This part joins a rover's steering-joint box to its rear body; two a year.

Datum: centre of the body's end face, y across, z up, x outward.
- Body: an 84 mm bore in a bulkhead behind 1.52 mm of skin, and M6 threads at y = ±84, z = 0 and ±46.
- Box: two plates, 12 mm thick and 109.9 wide, with inner faces at z = ±75. They end at x = 10 with M5 threads at y = ±14 and ±42, z = ±80, and 6 mm dowels at y = ±28, z = ±81, which stand out 8 mm.
- The dowels must bring the plates' pin bores, 120 mm further out, into line; their pitch may be 0.1 mm off.
- A bundle of cables, 16 mm across, passes the middle.
- Loads: 300 N m about z; or 2.3 kN sideways on each plate, opposed, at the pin bores.
- Box and body must separate with hand keys.

The plates stand tall and the body's screws stand wide, so the part becomes a cross, 200 x 122 mm over its ears and 174 mm high, milled from 10 mm of 6061 plus a spigot. The spigot, 83.95 mm across and 6 long, passes the skin and centres the part in the bulkhead. A 76 mm bore passes the cables with ample room and leaves the spigot a 4 mm wall.

The M5 screws come from behind, with heads sunk 5.2 mm so that the back lies flat on the skin. The sideways load bends each plate by 2.3 kN x 0.12 m = 276 N m, and its outermost screw sees about 3 kN, below what an M5 clamps with. About z, 300 N m over the 168 mm between the ears is 1.8 kN on three M6.

Of each plate's two dowels, one enters a round 6.02 mm hole and the other a slot 7.5 mm long. Two round holes would jam at 0.1 mm of pitch error. The dowel holes also locate the part when it is turned over for the spigot.

CAD program (CadQuery, mm):

```python
"""Joint back. The origin is the brief's datum, but here x runs across, y up and z outward from the body."""

import math
import cadquery as cq

CLEAR = {3: 3.4, 4: 4.5, 5: 5.5, 6: 6.6, 8: 9}
SLIP = 0.05  # off the diameter of a spigot
LEAD = 0.5  # lead-in chamfer
SIDES = (-1, 1)


def grid(xs, ys):
    return [(x, y) for x in xs for y in ys]


JOINT_HOLE = 84
JOINT_HALF_W, JOINT_HALF_H, JOINT_PLATE_T, JOINT_SIDE_T = 58, 87, 12, 3.04
JOINT_IN_W, JOINT_IN_H = JOINT_HALF_W - JOINT_SIDE_T, JOINT_HALF_H - JOINT_PLATE_T
EAR_W, EAR_H, EAR_T, EAR_SCREWS = 200, 122, 10, grid((-84, 84), (-46, 0, 46))
BACK_BORE = 76
BACK_TIES = (-42, -14, 14, 42)
BACK_TIE_Z = 80
BACK_SINK = (9.5, 5.2)
BACK_DOWELS = (-28, 28)
BACK_DOWEL_D = 6
BACK_DOWEL_PLAY, BACK_SLOT = 0.02, (7.5, 6.05)  # of each pair one enters a reamed hole and one a slot, which takes up the error of their pitch

EAR_FILLET = 3.5
BACK_SCREWS, BACK_SPIGOT_L = grid(BACK_TIES, (-BACK_TIE_Z, BACK_TIE_Z)), 6
BACK_PINS, BACK_SLOTS = ([(y, s * (JOINT_IN_H + JOINT_PLATE_T / 2)) for s in SIDES] for y in BACK_DOWELS)

cross = (
    cq.Workplane("XY")
    .rect(EAR_W, EAR_H)
    .extrude(EAR_T)
    .edges("|Z")
    .fillet(3)
    .union(cq.Workplane("XY").rect(2 * JOINT_IN_W, 2 * JOINT_HALF_H).extrude(EAR_T))
    .edges("|Z")
    .filter(lambda e: abs(abs(e.Center().y) - EAR_H / 2) < 0.1 and abs(e.Center().x) < JOINT_HALF_W)
    .fillet(EAR_FILLET)
)

spigot = (
    cq.Workplane("XY")
    .circle((JOINT_HOLE - SLIP) / 2)
    .extrude(-BACK_SPIGOT_L)
    .faces("<Z")
    .edges()
    .chamfer(LEAD)
)

top = cq.Workplane("XY", origin=(0, 0, EAR_T))
underside = cq.Workplane("XY").workplane(invert=True)

back = (
    cross.union(spigot)
    .copyWorkplane(top)
    .hole(BACK_BORE)
    .copyWorkplane(top)
    .pushPoints(EAR_SCREWS)
    .hole(CLEAR[6])
    .copyWorkplane(underside)
    .pushPoints(BACK_SCREWS)
    .cboreHole(CLEAR[5], *BACK_SINK)
    .copyWorkplane(top)
    .pushPoints(BACK_PINS)
    .hole(BACK_DOWEL_D + BACK_DOWEL_PLAY)
    .copyWorkplane(top)
    .pushPoints(BACK_SLOTS)
    .slot2D(*BACK_SLOT)
    .cutBlind(-EAR_T)
    .faces(">Z")
    .edges()
    .filter(lambda e: any(math.dist(e.Center().toTuple()[:2], p) < BACK_DOWEL_D for p in BACK_PINS + BACK_SLOTS))
    .chamfer(LEAD)
)

result = back
```
